- The surface a user stands on, fixed on top of each step of a household ladder.
- Step: a tray of 0.6 mm painted steel. Its flat floor is 362 x 242 mm with 26 mm corner radii, and lies 1 mm below the rim.
- Holes in the floor, from its centre: eight of 4 mm, at 112 mm to front and rear and at 54 and 162 mm to left and right.
- Seen from below, a steel flange 30 mm under the floor passes 5 mm to one side of the front holes' centres.
- Wet shoes, detergent, grit. Water must run off, and the mat must not lift or slide.
- Supported by the tray all over, under a 120 kg user.
- 240,000 a year.

With steel under all of it, the mat needs grip and wear but no strength. Moulded PP stands up to detergent and can carry its own fixings: eight 3 mm pegs that drop through the holes and are headed with a hot tool. The 6.5 mm heads cover the 4 mm holes and are small enough for the tool to pass the flange. The mould is cut larger to allow for shrinkage, which at about 1.5% for PP comes to 3 mm at the corner pegs, 197 mm from the centre. The 0.5 mm round each peg takes up only the scatter in it, up to 0.25% either way.

The outline is 359 x 239 mm, which leaves 1.5 mm to the edge of the floor all round. The field is 1.5 mm thick, so it stands 0.5 mm above the tray's rim and the shoe meets plastic before painted steel. Its surface gets a coarse grain, etched into the mould.

A border 5 mm wide rises another 0.5 mm, which the foot can feel near the edge. It would also hold water, so a 2 mm gap is cut through it in the middle of each side. Grip when wet still has to be measured.

The part in CadQuery (millimetres):

```python
"""Mat. Its field has a coarse etched grain for grip, which is too fine to draw"""

import cadquery as cq

TREAD_W = 380
TREAD_D = 260
TREAD_R = 35
PAN_T = 0.6
MAT_T, MAT_INSET, BORDER_W, BORDER_H = 1.5, 10.5, 5, 0.5
BORDER_GAP = 2  # lets water off the mat at each side
PEG = 3
PEG_HEAD = 6.5
PEG_HEAD_H = 1.2
PEG_GRID = (224, 108, 2, 4)


def tread_outline(inset):
    return (
        cq.Sketch()
        .rect(TREAD_D - 2 * inset, TREAD_W - 2 * inset)
        .vertices()
        .fillet(TREAD_R - inset)
    )


staked = True

mat = (
    cq.Workplane("XY")
    .placeSketch(tread_outline(MAT_INSET))
    .extrude(MAT_T + BORDER_H)
    .faces(">Z")
    .edges()
    .fillet(2 * BORDER_H)
)
mat = (
    mat.copyWorkplane(cq.Workplane("XY", origin=(0, 0, MAT_T + BORDER_H)))
    .placeSketch(tread_outline(MAT_INSET + BORDER_W))
    .cutBlind(-BORDER_H, taper=45)
)

gaps = cq.Workplane("XY", origin=(0, 0, MAT_T))
mat = mat.cut(gaps.rect(BORDER_GAP, TREAD_W).extrude(BORDER_H))
mat = mat.cut(gaps.rect(TREAD_D, BORDER_GAP).extrude(BORDER_H))

pegs = (
    cq.Workplane("XY")
    .rarray(*PEG_GRID)
    .circle(PEG / 2)
    .extrude(-PAN_T - (0 if staked else PEG_HEAD_H * (PEG_HEAD / PEG) ** 2))
)
mat = mat.union(pegs)
if staked:
    heads = (
        cq.Workplane("XY", origin=(0, 0, -PAN_T))
        .rarray(*PEG_GRID)
        .circle(PEG_HEAD / 2)
        .extrude(-PEG_HEAD_H)
    )
    mat = mat.union(heads)

result = mat
```
